- **Purpose:** lower half of a stove's firebox; holds burning logs 250 mm long and 60 mm thick.
- **Datum:** centre of the foot face, z up.
- **Below:** stands on a flat iron top with a hole of 106 mm radius, inside a ring of 133 mm radius, 4 mm high. Two M6 screws at x = ±119.
- **Above:** the belly sits at z = 167. Its inside radius is 198 at the foot, and a skirt of 221 mm inside radius hangs 15 mm down. Three M6 screws at 212 radius, 120° apart, one at the rear. The joint is packed with fire cement.
- **Grate:** loose, 193 mm long with two flats 140 apart, its bearing face at z = −9. It reaches 550 °C and must not turn.
- **Riddling arm:** slides at z = −18 and below.
- **Load:** up to 600 N from above; walls at 400 °C.
- **Quantity:** 2,000 a year.

Grey iron stands 400 °C and casts thin. The bowl widens all the way up, so it is moulded rim up round a single core, and its 21 outside ribs, 2.5 mm proud, draw with the wall.

The 5 mm wall curves out quickly: it is 252 mm across inside at the floor and about 325 mm at 60 mm above the grate, so a 250 mm log just lies flat.

The grate's seat is sunk through the foot, 198 mm long and 145 mm between flats. That leaves 2.5 mm all round, where the grate's own growth is 96.5 x 11e-6 x 530 = 0.6 mm. The flats stop it turning, and a 10 mm ledge carries it. The seat's underside is at −14, 4 mm above the arm.

At the rim a spigot 7 mm high stands 3 mm inside the belly's wall and forms a trough for the cement. Three ears carry the screws; they reach 218.5 mm radius and stay hidden behind the skirt.

CAD program (FreeCAD, mm):

```python
"""Fire bowl."""

import math
import FreeCAD as App
import Part
from FreeCAD import Vector

WALL, LUG_T, DRAFT = 5, 6, 2  # iron wall, bolting lugs, draft in degrees
M6_HOLE = 6.6
BOWL_H = 167
BOWL_BOLT_R = 119
BOWL_ARC = [(133, 6), (178, 78), (196, BOWL_H - LUG_T)]
BOWL_FOOT_R, BOWL_RIM_R, RIBS, RIB_H, RIB_W_TOP, RIB_W_FOOT = 131, 204, 21, 2.5, 29, 20
SEAT_R, SEAT_FLAT, SEAT_DROP, SEAT_LEDGE = 99, 72.5, 9, 10  # the grate's seat
SPIGOT_T, SPIGOT_H, CEMENT_GAP = 4, 7, 3  # stands inside the belly, with a trough for fire cement between them
BELLY_R = 203
FLANGE_BOLT_R = 212

ORIGIN, Z_AXIS = Vector(0, 0, 0), Vector(0, 0, 1)


def bowl_body(inset):
    (r0, z0), (r1, z1), (r2, z2) = BOWL_ARC
    start = Vector(r0 - 1.4 * inset, 0, z0)
    end = Vector(r2 - inset, 0, z2)
    side = Part.Arc(start, Vector(r1 - 1.1 * inset, 0, z1), end).toShape()
    rest = Part.makePolygon([
        end,
        Vector(r2 - inset + 0.2, 0, BOWL_H),
        Vector(0, 0, BOWL_H),
        Vector(0, 0, z0),
        start,
    ])
    return Part.Face(Part.Wire([side, rest])).revolve(ORIGIN, Z_AXIS, 360)


def arc(x, y, z, radius, start, end):
    """Horizontal arc about (x, y, z), angles in radians."""
    points = [
        Vector(x + radius * math.cos(a), y + radius * math.sin(a), z)
        for a in (start, (start + end) / 2, end)
    ]
    return Part.Arc(*points).toShape()


def seat_outline(inset, z):
    """Round, with two flats that keep the grate from turning and let it out, end first, through the 148 mm lid hole in the stove's top."""
    radius = SEAT_R - inset
    flat = SEAT_FLAT - inset
    corner = 3 * SEAT_LEDGE - inset
    # centre of the corner rounding, and the angle where it meets the round
    y = flat - corner
    x = math.sqrt((radius - corner) ** 2 - y ** 2)
    a = math.atan2(y, x)
    pi = math.pi
    return Part.Wire([
        arc(0, 0, z, radius, -a, a),
        arc(x, y, z, corner, a, pi / 2),
        Part.LineSegment(Vector(x, flat, z), Vector(-x, flat, z)).toShape(),
        arc(-x, y, z, corner, pi / 2, pi - a),
        arc(0, 0, z, radius, pi - a, pi + a),
        arc(-x, -y, z, corner, pi + a, 3 * pi / 2),
        Part.LineSegment(Vector(-x, -flat, z), Vector(x, -flat, z)).toShape(),
        arc(x, -y, z, corner, 3 * pi / 2, 2 * pi - a),
    ])


def drafted_seat(inset, z, height):
    """The seat's outline at z, drawn out by height (down if negative), wider towards the top."""
    spread = height * math.tan(math.radians(DRAFT))
    return Part.makeLoft(
        [seat_outline(inset, z), seat_outline(inset - spread, z + height)], True, True
    )


def lug_outline(inset, z):
    """Bolting lug on the +X side of the rim, its tip and slanted sides moved in by inset."""
    slant = math.hypot(18.5, 14)
    back = 22 - inset * slant / 18.5
    tip = 8 - inset * (slant - 14) / 18.5
    x_back = FLANGE_BOLT_R - 12
    x_tip = FLANGE_BOLT_R + 6.5 - inset
    return Part.makePolygon([
        Vector(x_back, -back, z),
        Vector(x_tip, -tip, z),
        Vector(x_tip, tip, z),
        Vector(x_back, back, z),
        Vector(x_back, -back, z),
    ])


rib_outline = Part.makePolygon([
    Vector(-RIB_W_FOOT / 2, 0, 0),
    Vector(RIB_W_FOOT / 2, 0, 0),
    Vector(RIB_W_TOP / 2, 0, BOWL_H - 2),
    Vector(-RIB_W_TOP / 2, 0, BOWL_H - 2),
    Vector(-RIB_W_FOOT / 2, 0, 0),
])
rib = (
    Part.Face(rib_outline)
    .extrude(Vector(0, -BOWL_RIM_R, 0))
    .common(bowl_body(-RIB_H))
    .cut(bowl_body(WALL / 2))
)

rim_draft = LUG_T * math.tan(math.radians(1))
rim_disc = Part.makeCone(
    BOWL_RIM_R - rim_draft, BOWL_RIM_R, LUG_T, Vector(0, 0, BOWL_H - LUG_T)
)
lug = Part.makeLoft(
    [lug_outline(rim_draft, BOWL_H - LUG_T), lug_outline(0, BOWL_H)], True, True
)
rim = rim_disc.multiFuse(
    [lug.rotated(ORIGIN, Z_AXIS, angle) for angle in (0, 120, 240)]
).rotated(ORIGIN, Z_AXIS, 90)

spigot = BELLY_R - WALL - CEMENT_GAP
spigot_outline = Part.makePolygon([
    Vector(spigot - SPIGOT_T + 0.3, 0, BOWL_H),
    Vector(spigot + 0.3, 0, BOWL_H),
    Vector(spigot, 0, BOWL_H + SPIGOT_H),
    Vector(spigot - SPIGOT_T + 0.6, 0, BOWL_H + SPIGOT_H),
    Vector(spigot - SPIGOT_T + 0.3, 0, BOWL_H),
])
spigot_ring = Part.Face(spigot_outline).revolve(ORIGIN, Z_AXIS, 360)
top_edges = [e for e in spigot_ring.Edges if e.CenterOfMass.z > BOWL_H + SPIGOT_H - 0.1]
spigot_ring = spigot_ring.makeFillet(1, [max(top_edges, key=lambda e: e.Length)])

floor = Part.makeCone(BOWL_FOOT_R - 0.5, BOWL_FOOT_R, LUG_T).fuse(
    drafted_seat(-WALL, 0, -SEAT_DROP - WALL)
)
floor = floor.makeFillet(
    3, [e for e in floor.Edges if e.CenterOfMass.z < -SEAT_DROP - WALL + 0.1]
)
floor = floor.cut(drafted_seat(0, -SEAT_DROP, SEAT_DROP + LUG_T))
floor = floor.makeFillet(
    2, [e for e in floor.Edges if abs(e.CenterOfMass.z + SEAT_DROP) < 0.1]
)
floor = floor.cut(
    Part.Face(seat_outline(SEAT_LEDGE, -2 * SEAT_DROP)).extrude(Vector(0, 0, 4 * SEAT_DROP))
)

# turned so that the seam of the revolved wall lies under the first rib
bowl = bowl_body(0).rotated(ORIGIN, Z_AXIS, -90)
bowl = bowl.multiFuse([rib.rotated(ORIGIN, Z_AXIS, i * 360 / RIBS) for i in range(RIBS)])
bowl = bowl.fuse(rim).cut(bowl_body(WALL)).fuse(spigot_ring).fuse(floor)

floor_holes = [
    Part.makeCylinder(M6_HOLE / 2, LUG_T, Vector(x, 0, 0))
    for x in (-BOWL_BOLT_R, BOWL_BOLT_R)
]
flange_holes = [
    Part.makeCylinder(
        M6_HOLE / 2, LUG_T, Vector(FLANGE_BOLT_R, 0, BOWL_H - LUG_T)
    ).rotated(ORIGIN, Z_AXIS, angle)
    for angle in (90, 210, 330)
]

result = bowl.cut(floor_holes + flange_holes).removeSplitter()
Part.show(result)
```
